The front bumper of our wrapping robot is held out by two tension springs, and each hooks onto a fixed pin. That pin is yours. It stands square on a 6 mm steel bracket; heights are from the bracket's face.

The spring is 22 mm across, of 1.8 mm wire, and runs parallel to the face. Its line should stay 12 to 13 mm up so that the coils clear the bracket. The sliding bumper passes 28 mm above the face. Pull is 16 N at rest and 65 N with the bumper pushed right in. The bumper can snap back, and the hook must not jump off or wander along the pin. The bracket's hole can be cut to suit you. Indoors, dusty. Two per robot makes 500 a year.

The load is small: 65 N at 12.5 mm height is 0.8 N m, or 17 MPa in a 7.8 mm spigot. Keeping the hook in place and fixing the pin decide the shape.

A groove 2.6 mm wide and 8 mm across, centred 12.5 mm up, holds the hook. The 14 mm body below it and a 4.7 mm head above it stand 3 mm proud all round, more than the 1.8 mm wire. With the hook in mid-groove the spring's coils clear the bracket by 1.5 mm, and the head ends 18.5 mm up, well under the bumper.

The groove is narrow to keep the spring's line in its place. In a 6 mm groove the 1.8 mm wire can wander 2.1 mm either way, which puts the line anywhere from 10.4 to 14.6 mm up, and at the lowest the spring's coils, 11 mm in radius, rub on the bracket. The 2.6 mm groove, from 11.2 to 13.8 mm up, leaves the wire 0.4 mm either way: the line stays 12.1 to 12.9 mm up, and the coils clear by at least 1.1 mm.

The spigot is 4 mm long. In a 6 mm bracket that leaves 2 mm of hole for a weld from behind, so the spring's side stays clean. The pin is turned from S355 bar, because free-cutting steel welds badly.

CAD program (CadQuery, mm):

```python
"""Bumper pin."""

import cadquery as cq

FORK_T = 4
HOOK_D = 8
RETURN_H = 12.5
GROOVE_W = 2.6  # the hook's 1.8 wire can wander 0.4 either way


def shaft(*steps, edge=0.5):
    """The profile of a solid shaft from steps (diameter, from z, to z), with a lead-in at both ends."""
    points = [p for d, low, high in steps for p in ((d / 2, low), (d / 2, high))]
    (r0, z0), (r1, z1) = points[0], points[-1]
    return [(0, z0), (r0 - edge, z0), (r0, z0 + edge), *points[1:-1], (r1, z1 - edge), (r1 - edge, z1), (0, z1)]


def hook_groove(body, groove, height, width):
    """The steps of a pin with a groove for a spring's hook."""
    return (body, 0, height - width / 2), (groove, height - width / 2, height + width / 2), (body, height + width / 2, height + 6)


height = RETURN_H

pin = (
    cq.Workplane("XZ")
    .polyline(shaft((HOOK_D - 0.2, -FORK_T, 0), *hook_groove(14, HOOK_D, height, GROOVE_W), edge=0.8))
    .close()
    .revolve(360, (0, 0, 0), (0, 1, 0))
)

result = pin
```
